The valve's handle latches into this part, which passes the torque to the body. Heights are from the pipe's axis, angles clockwise from above about the stem, with 0° along the pipe.

- **Body:** a flat at 37 mm on two rims, together 20 mm thick. Screw heads reach up to 29 mm.
- **Stem:** 11.85 diameter.
- **Hub:** 25.9 diameter, from 40.2 to 71 mm, turning inside.
- **Lever:** 10.04 diameter, at 62 mm. It swings 90° and must be stopped at both ends. The handle goes in from above, lever fitted.
- **Latch pin:** opposite the lever, at the same height. Its nose tapers from 6.4 to 5.7 over 3.5 mm and points to 0° open, 45° half and 90° shut.
- **Set screw:** M6, in the hub at 46.5 mm, reached at 45° with the valve open.

A knock on the handle brings 18 N·m through the nose. Indoor air, sometimes wet; 2,000 a year.

The part is mostly a round cup, so I turn it from 304 bar and mill the rest. It is 32 outside and 26 inside, which leaves 0.05 mm round the hub and a 3 mm wall for the nose to bear in.

The floor is 3 mm thick, from 37 to 40 mm, and stops 0.2 below the hub, so the hub turns free yet keeps the collar from lifting. Below it a 20.1 slot leaves two legs that reach down to 32 mm over the rims. They take the 18 N·m as a couple, without screws, and stay above the screw heads.

The lever's window is open at the top. Its end walls stand 5.05 mm from the stem's axis, for a lever of 5.02 radius, so at each stop the nose faces its hole within about 0.1°.

Three 6.5 mm holes, 45° apart, take the 6.4 nose. A 7 mm hole lower down admits the set screw and its key.

The model, in FreeCAD:

```python
"""Collar. Its top face is at z = 0, 71 mm above the pipe's axis; +X is 0 degrees, along the pipe."""

import FreeCAD as App
import Part
from FreeCAD import Vector

EDGE = 0.4  # broken edges
FIT = 0.1  # clearance, added to the slot over the rims
BODY_T = 10
PAD = 37  # flat under the collar, from the pipe's axis
CHANNEL_D = 12.5  # clears the stem
TOP = 71  # from the pipe's axis
COLLAR_D, HUB_D, COLLAR_LEN = 32, 26, 39
FOOT_W, FOOT_DROP = 2 * BODY_T + FIT, TOP - PAD
CUP_DEPTH = 31
LEVER_DROP, WINDOW_DROP = 9, 15
WINDOW_END = 5.05
LATCH_ANGLES, LATCH_HOLE_D, LATCH_SINK_D = (0, 45, 90), 6.5, 8.4
SCREW_ANGLE, SCREW_DROP, ACCESS_D, ACCESS_SINK_D = 45, 24.5, 7, 9
OVER = 1  # cutters reach this far out of the collar


def radial(angle, radius, drop):
    """A placement on the collar that faces outward, so many degrees clockwise from +X."""
    way = App.Rotation(Vector(0, 0, 1), -angle).multVec(Vector(1, 0, 0))
    return App.Placement(way * radius - Vector(0, 0, drop), App.Rotation(Vector(0, 0, 1), way))


def countersunk(hole_d, sink_d, depth, place):
    """The cutter for a hole with a 90 degree countersink, down along -Z of its place."""
    sink_r = sink_d / 2
    hole = Part.makeCylinder(hole_d / 2, depth + OVER, Vector(0, 0, -depth))
    sink = Part.makeCone(0, sink_r + OVER, sink_r + OVER, Vector(0, 0, -sink_r))
    cutter = hole.fuse(sink)
    cutter.Placement = place
    return cutter


collar = Part.makeCylinder(COLLAR_D / 2, COLLAR_LEN, Vector(0, 0, -COLLAR_LEN))
collar = collar.cut(Part.makeCylinder(HUB_D / 2, CUP_DEPTH, Vector(0, 0, -CUP_DEPTH)))
collar = collar.cut(Part.makeCylinder(CHANNEL_D / 2, COLLAR_LEN, Vector(0, 0, -COLLAR_LEN)))
rims = [e for e in collar.Edges if isinstance(e.Curve, Part.Circle) and abs(e.Curve.Radius - COLLAR_D / 2) < 0.01]
collar = collar.makeChamfer(EDGE, rims)

# the foot straddles both body rims
foot = Part.makeBox(FOOT_W, 2 * COLLAR_D, COLLAR_LEN, Vector(-FOOT_W / 2, -COLLAR_D, -FOOT_DROP - COLLAR_LEN))
collar = collar.cut(foot)

# the window's ends stop the lever
window = Part.makeBox(COLLAR_D, COLLAR_D, WINDOW_DROP, Vector(WINDOW_END - COLLAR_D, -WINDOW_END, -WINDOW_DROP))
collar = collar.cut(window)

for a in LATCH_ANGLES:
    collar = collar.cut(countersunk(LATCH_HOLE_D, LATCH_SINK_D, COLLAR_D / 4, radial(a, COLLAR_D / 2, LEVER_DROP)))
collar = collar.cut(countersunk(ACCESS_D, ACCESS_SINK_D, COLLAR_D / 4, radial(SCREW_ANGLE, COLLAR_D / 2, SCREW_DROP)))

result = collar.removeSplitter()
Part.show(result)
```
